The left shin of a 2.75 kg walking robot holds three standard hobby servos and ends at the ankle. Measure from the knee axis, x outward, y back, z up. Servo cases are 40.4 x 20 mm and 26.7 deep below the ears; the knee's output points outward at z = 0, and the two ankle servos' outputs point inward at z = -29 and outward at -54, all at y = 0. The thigh's fork holds the knee horn at x = 27 and has a cheek with an 11.5 mm bore from -29 to -34, in which the shin must also turn. A servo's underside hangs 20.3 mm above the knee axis while the knee bends 90° back. At the ankle a cross, 15 mm long over its bushes, rolls on a 4 mm shoulder screw along y, through (0, -27, -117). At stall, pushrods and weight press it upward with 370 N. Five a year, used indoors.

Three servos one above the other leave room for only a slim structure, so the shin is one PETG print: a body 20 mm wide and 56 deep, then a blade. It is printed on its outer side, which lays the layers along the blade.

The knee servo is deeper than the body, so a housing reaches inward to x = -26.5. A boss goes on to -28.2, 0.8 mm short of the thigh's cheek, and takes a threaded insert for the pivot.

Left square, the upper rear corner would swing at 21.9 mm and strike the servo above. Cutting off 4 x 6.5 mm brings it to 19.0.

The blade narrows to 10 x 14 mm, where 370 N gives 2.6 MPa on average. The fork's gap is 15.3 mm, 0.15 a side over the bushes. The screw's shoulder bears on 9.7 mm of its cheeks, less the hole's 0.4 mm lead-in: 370 / (4 × 9.3) = 9.9 MPa, the higher of the two.

The part in build123d (millimetres):

```python
"""Shin left."""

import functools
from collections import namedtuple
from build123d import *

X, Y, Z = Vector(1, 0, 0), Vector(0, 1, 0), Vector(0, 0, 1)
ADD, CUT = Mode.ADD, Mode.SUBTRACT
FOOTED = (Align.CENTER, Align.CENTER, Align.MIN)
PLAY = 0.25  # a side, where pieces run or slide
SNUG = 0.15  # a side, round a horn that a recess centres, and beside a bush's flange
LEAD_IN = 0.4
WALL = 2
Screw = namedtuple("Screw", "bought d length head high pilot finish countersunk", defaults=(False,))  # a countersunk screw's length holds its head
SCREWS = {
    "Ear screw": Screw("washer-head tapping screw 2.2 x 9.5, flange 6, thread-forming", 2.2, 9.5, 4.2, 2, 1.75, "zinc steel"),
    "Ear bolt": Screw("ISO7045 M2.5x30", 2.5, 30, 5, 2.1, None, "zinc steel"),
    **{name: Screw(f"ISO7380 M3x{n}", 3, n, 5.7, 1.65, None, "blackened steel")
       for name, n in (("Horn screw", 6), ("Fork horn screw", 8), ("Long horn screw", 10), ("Hub horn screw", 12), ("Hip horn screw", 16))},
    "Pad screw": Screw("ISO4762 M3x14", 3, 14, 5.5, 3, None, "blackened steel"),
    "Short screw": Screw("TAPPING 2.2x6.5", 2.2, 6.5, 4.2, 1.8, 1.75, "zinc steel"),
    "Cover screw": Screw("TAPPING 2.2x9.5", 2.2, 9.5, 4.2, 1.8, 1.75, "zinc steel"),
    "Wrist screw": Screw("TAPPING 2.2x16", 2.2, 16, 4.2, 1.8, 1.75, "zinc steel"),
    "Thigh screw": Screw("TAPPING 2.9x9.5", 2.9, 9.5, 5.5, 2.3, 2.3, "zinc steel"),
    "Retainer screw": Screw("countersunk tapping screw 2.2 x 6, thread-forming", 2.2, 6, 3.8, 0.8, 1.75, "zinc steel", True),
    "Deck screw": Screw("thread-forming countersunk screw DIN 7500 M, M3 x 8", 3, 8, 5.6, 1.3, 2.4, "blackened steel", True),
    "Latch screw": Screw("ISO7045 M2x6", 2, 6, 4, 1.6, None, "zinc steel"),
    "Neck screw": Screw("TAPPING 1.7x5", 1.7, 5, 3.2, 1.4, 1.35, "zinc steel"),
    "Catch screw": Screw("TAPPING 1.7x6", 1.7, 6, 3.2, 1.4, 1.35, "zinc steel"),
    "Nod arm screw": Screw("TAPPING 1.7x10", 1.7, 10, 3.2, 1.4, 1.35, "zinc steel"),
    "Long neck screw": Screw("TAPPING 1.7x12", 1.7, 12, 3.2, 1.4, 1.35, "zinc steel"),
    **{f"Cap screw {n}": Screw(f"thread-forming socket cap screw DIN 7500 E, M3 x {n}", 3, n, 5.5, 3, 2.4, "blackened steel") for n in (8, 10, 12, 16)},
}
Row = namedtuple("Row", "screw seats out grip sink play", defaults=(0, 0.35))
NUT_AF = 5.5
PIVOT_D = 4
PIVOT_HEAD = (7, 3)
PIVOT_NECK = (2.2, 1.5)
BUSH_T = 0.75
Pivot = namedtuple("Pivot", "seat out length")  # the nut bears where the screw's thread begins
Servo = namedtuple("Servo", "length width short down up ears ear_t pitch across hole horn")
STANDARD = Servo(40.4, 20, 10.1, 26.7, 10, 54.5, 2.5, 49.5, 10, 4.4, 17)  # standard-size hobby servo, on its bare ears; the pocket locates its case
TINY = Servo(20, 8.4, 4.3, 11.5, 6, 27.5, 1.2, 24, 0, 1.9, 11.5)  # sub-micro servo
SEAT = STANDARD.width / 2 + PLAY
LEAD_WAY = 5
LEAD_ROOM = 5.5
PLUG_WAY = 9
EAR_LAND = 9  # the depth of a pocket that guides the case and takes the ear screws
LINK_T = 5
CAP_JOURNAL = 11
CAP_SPIGOT = 1.2
INSERT_D = 5
INSERT_L = 6
THIGH_W = (-25, 43)
KNEE_AT = Vector(9, 5, -70)
SHIN_HALF, SHIN_FRONT, SHIN_REAR, SHIN_TOP, SHIN_FLOOR = 10, -38, 18, 12.5, -66.5
KNEE_SERVO = Plane((SHIN_HALF, 0, 0), x_dir=Y, z_dir=X)
ANKLE_SERVOS = {"inner": Plane((-SHIN_HALF, 0, -29), x_dir=Y, z_dir=-X), "outer": Plane((SHIN_HALF, 0, -54), x_dir=Y, z_dir=X)}
KNEE_HOUSING = [(0, SHIN_TOP), (-26.5, SHIN_TOP), (-26.5, -5), (-21, -16), (0, -16)]
KNEE_BOSS_D, KNEE_BOSS_X = 15, THIGH_W[0] + LINK_T + 0.8 - KNEE_AT.X
BLADE_WINDOW, KNEE_POCKET = [(-30, -69), (-3, -69), (-20, -83), (-28, -83)], ((KNEE_HOUSING[1][0], -SHIN_HALF), (-35, -10), (-8, SEAT))
SHIN_CORNER = (4, 6.5)  # cut off behind the knee, where it turns under the hip yaw servo
ANKLE_AT = Vector(0, -27, -117)
SHIN_BLADE = [(SHIN_FLOOR, 15, SHIN_FRONT, 10), (-91, 10, -33, -19), (-108, 10, -39, -14)]  # z, width, front, rear
CROSS_D = 12
CROSS_HALF = 6.75
ROLL_PIN = Pivot(Vector(0, -12.5, 0), -Y, 25)
FORK = (ROLL_PIN.seat.Y, ROLL_PIN.seat.Y + ROLL_PIN.length + PIVOT_NECK[1])
CROSS_END = BUSH_T + SNUG  # between a cross and the cheeks of its fork
FORK_GAP, FORK_CROTCH = CROSS_HALF + CROSS_END, 8.5


def block(x, y, z, mode=ADD):
    """A box between the given pairs of x, y and z."""
    with Locations((min(x), min(y), min(z))):
        Box(*(abs(a - b) for a, b in (x, y, z)), align=Align.MIN, mode=mode)


def both(half):
    """A whole outline from its half at +x."""
    return [*half, *((-u, v) for u, v in reversed(half))]


def prism(axis, outline, span, mode=ADD, rounds=()):
    """An outline, with round ends (u, v, r), drawn along an axis through span."""
    plane, way = {"x": (Plane.YZ, X), "y": (Plane.XZ, Y), "z": (Plane.XY, Z)}[axis]
    with BuildSketch(Plane(way * min(span), plane.x_dir, plane.z_dir)) as section:
        turn = sum(a[0] * b[1] - a[1] * b[0] for a, b in zip(outline, outline[1:] + outline[:1]))
        Polygon(*(outline if turn > 0 else outline[::-1]), align=None)
        for u, v, r in rounds:
            with Locations((u, v)):
                Circle(r)
    extrude(section.sketch, amount=abs(span[1] - span[0]), dir=way, mode=mode)


def pin(start, way, d, length, mode=ADD, lead=0.0):
    """A cylinder from start; lead chamfers its far end."""
    with Locations(Plane(start, z_dir=way)):
        Cylinder(d / 2, length - lead, align=FOOTED, mode=mode)
        if lead:
            with Locations((0, 0, length - lead)):
                Cone(d / 2, d / 2 - lead, lead, align=FOOTED, mode=mode)


def bore(start, way, d, depth, lead=0.0):
    """A round hole from start; lead chamfers its mouth."""
    pin(start, way, d, depth, CUT)
    if lead:
        with Locations(Plane(start, z_dir=way)):
            Cone(d / 2 + lead, d / 2, lead, align=FOOTED, mode=CUT)


def pilots(*rows):
    """The holes in which rows of screws cut their threads."""
    for row in rows:
        screw = SCREWS[row.screw]
        for seat in row.seats:
            bore(Vector(seat) - row.out * row.grip, -row.out, screw.pilot, screw.length - row.grip + 0.8)


def moved(row, place):
    """A row of screws as seen from outside the plane in which it is given."""
    return row._replace(seats=[place.from_local_coords(p) for p in row.seats], out=place.from_local_coords(row.out) - place.origin)


def ear_holes(servo, ends=(1, -1)):
    middle = servo.short - servo.length / 2
    return [(middle + end * servo.pitch / 2, y) for end in ends for y in sorted({-servo.across / 2, servo.across / 2})]


def ear_screws(place, servo=STANDARD, ends=(1, -1)):
    return moved(Row("Neck screw" if servo is TINY else "Ear screw", [(x, y, servo.ear_t) for x, y in ear_holes(servo, ends)], Z, servo.ear_t), place)


def nut_seat(pivot):
    return pivot.seat - pivot.out * (pivot.length + PIVOT_NECK[1])


def pivot_hole(pivot, sink=0.0):
    """The hole of a shoulder screw through both cheeks of a fork, with a counterbore for the head and a pocket that holds the nut."""
    bore(pivot.seat, -pivot.out, PIVOT_D, pivot.length + PIVOT_NECK[1], LEAD_IN)
    if sink:
        bore(pivot.seat, pivot.out, PIVOT_HEAD[0] + 1, sink)
        with BuildSketch(Plane(nut_seat(pivot), z_dir=-pivot.out)) as pocket:
            RegularPolygon((NUT_AF + 0.3) / 2, 6, major_radius=False)
        extrude(pocket.sketch, amount=sink, mode=CUT)


def servo_seat(place, servo=STANDARD, ends=(1, -1), window=0.0, headroom=0.0, hollow=0.0, play=PLAY, under=0.3):
    """A pocket for a servo's case with a lead-in, the pilots of its ear screws, a groove and a window for its lead, and room for its ears.

    Under the land the pocket is longer by hollow at each end
    """
    middle, size = servo.short - servo.length / 2, (servo.length + 2 * play + 0.1, servo.width + 2 * play)
    floor = -servo.down - under
    with BuildSketch(place) as pocket:
        with Locations((middle, 0)):
            Rectangle(*size)
    extrude(pocket.sketch, amount=floor, mode=CUT)
    with BuildSketch(place) as mouth:
        with Locations((middle, 0)):
            Rectangle(size[0] + 2 * LEAD_IN, size[1] - 0.1)
    extrude(mouth.sketch, amount=-LEAD_IN, taper=45, mode=CUT)
    with Locations(place):
        if servo is not TINY:
            block((servo.short, servo.short + LEAD_ROOM), (-LEAD_WAY / 2, LEAD_WAY / 2), (floor, 0), CUT)
        if window:
            block((servo.short, servo.short + window), (-LEAD_WAY / 2, LEAD_WAY / 2), (floor, PLUG_WAY - servo.down), CUT)
        if hollow:
            block((middle - servo.length / 2 - hollow, servo.short + hollow), (-size[1] / 2, size[1] / 2), (floor, -EAR_LAND), CUT)
        if headroom:
            block((middle - servo.ears / 2 - 0.6, middle + servo.ears / 2 + 0.6), (-size[1] / 2, size[1] / 2), (0, headroom), CUT)
    pilots(ear_screws(place, servo, ends))


def cap_seat(start, way):
    """A recess that centres a pivot cap's journal, and the hole into which the knurled insert for its stud is melted."""
    bore(start, way, CAP_JOURNAL + 0.3, CAP_SPIGOT, LEAD_IN)
    bore(start, way, INSERT_D - 0.08, CAP_SPIGOT + INSERT_L + 2)


SHIN_PIN = ROLL_PIN._replace(seat=ANKLE_AT + ROLL_PIN.seat)


@functools.cache
def make_shin_left():
    """Three servos one above the other, and a blade that ends in the ankle's fork."""
    _, width, _, _ = SHIN_BLADE[-1]
    with BuildPart() as shin:
        for z, wide, front, rear in SHIN_BLADE:
            with BuildSketch(Plane.XY.offset(z)):
                with Locations((0, (front + rear) / 2)):
                    Rectangle(wide, rear - front)
        loft(ruled=True)
        prism("y", both([(SHIN_HALF, SHIN_TOP), (SHIN_HALF, SHIN_FLOOR + 1.5), (SHIN_BLADE[0][1] / 2, SHIN_FLOOR)]), (SHIN_FRONT, SHIN_REAR))
        prism("x", [(SHIN_REAR - SHIN_CORNER[0], SHIN_TOP), (SHIN_REAR, SHIN_TOP - SHIN_CORNER[1]), (SHIN_REAR, SHIN_TOP)], (-SHIN_HALF, SHIN_HALF), CUT)
        prism("y", KNEE_HOUSING, (SHIN_FRONT, SEAT + WALL))
        pin((-SHIN_HALF, 0, 0), -X, KNEE_BOSS_D, -KNEE_BOSS_X - SHIN_HALF, lead=LEAD_IN)
        prism("y", both([(width / 2, SHIN_BLADE[-1][0]), (CROSS_D / 2, ANKLE_AT.Z)]), (ANKLE_AT.Y + FORK[0], ANKLE_AT.Y + FORK[1]), rounds=[(0, ANKLE_AT.Z, CROSS_D / 2)])
        block((-CROSS_D, CROSS_D), (ANKLE_AT.Y - FORK_GAP, ANKLE_AT.Y + FORK_GAP), (ANKLE_AT.Z - CROSS_D, ANKLE_AT.Z + FORK_CROTCH), CUT)
        servo_seat(KNEE_SERVO, window=SHIN_REAR)
        for place in ANKLE_SERVOS.values():
            servo_seat(place, hollow=5.5)
        cap_seat(X * KNEE_BOSS_X, X)
        bore((0, SHIN_FRONT, -7), Y, 2.5, 4)
        prism("x", BLADE_WINDOW, (-SHIN_HALF, SHIN_HALF), CUT)
        block(*KNEE_POCKET, CUT)
        pivot_hole(SHIN_PIN)
    return shin.part


result = make_shin_left()
```
